Design the seat for a dredge's hoist winch. Datum is the centre of the winch's foot, at the level of the supports, with y aft. The foot has four M10 threads on 254 mm across by 114.3 mm fore and aft, screwed from below. Two steel beams, 90 mm wide and with level tops, run across under it: one from y = -377 to -287, the other from 73 to 163. Longitudinal beams limit the width to 380 mm each side. The rope pulls up and aft, 32 degrees from vertical, with 10 kN at the cut-out. That is 8.5 kN up and 5.3 aft, and it leaves the rear screws with 5.9 kN and the front ones with 2.6. Outdoors, wet, 20 a year.

A flat plate across the two beams is enough, because the winch sits close to the rear one. The pull is upward, so the welds at its front and rear edges hold it, 490 mm apart. The front one takes 2.1 kN, which gives 2.1 kN x 290 mm = 610 N m at the front screws. Counting only the 254 mm between the screws, less their holes, 8 mm plate sees 610,000 / (232 x 8² / 6) = 246 MPa, of the 355 that S355 stands.

The plate is 720 x 490 mm. It laps 60 mm onto the front beam and 70 mm onto the rear one, and stops short of both beams' far edges, which leaves a ledge for the fillet welds. At the sides 20 mm stays free for the torch.

Outline and four 11 mm holes come off the laser in one cut, with 15 mm corners. There are no bends. It is welded in and galvanised with the frame.

The model, in build123d:

```python
"""Winch plate."""

from build123d import *

SIDES = (1, -1)
CLEAR = {3: 3.4, 4: 4.5, 5: 5.5, 6: 6.6, 8: 9, 10: 11, 12: 13.5, 16: 17.5, 20: 22}
PONTOON_Y = 270
ARM_PITCH = 1400
ARM_YS = (PONTOON_Y - ARM_PITCH / 2, PONTOON_Y + ARM_PITCH / 2)
BRACKET_Y = 880
PLATE_T = 8
WINCH_Y = -548
WINCH_FOOT = (254, 114.3)


def corners(size):
    return [(sx * size[0] / 2, sy * size[1] / 2) for sx in SIDES for sy in SIDES]


def outline(points, radius=0):
    """A polygon; radius rounds all of its corners, or those that a dict names by their number."""
    with BuildSketch() as shape:
        with BuildLine():
            Polyline(*points, close=True)
        make_face()
        for k, r in (radius if isinstance(radius, dict) else dict.fromkeys(range(len(points)), radius)).items():
            if r:
                fillet(shape.vertices().sort_by_distance((*points[k], 0))[0], r)
    return Sketch([face if face.normal_at().Z > 0 else -face for face in shape.faces()])


front, rear = -BRACKET_Y - 15 - WINCH_Y, ARM_YS[0] + 25 - WINCH_Y
with BuildPart() as plate:
    extrude(outline([(-360, front), (360, front), (360, rear), (-360, rear)], 15), PLATE_T)
    with Locations(*corners(WINCH_FOOT)):
        Hole(CLEAR[10] / 2)

result = plate.part
```
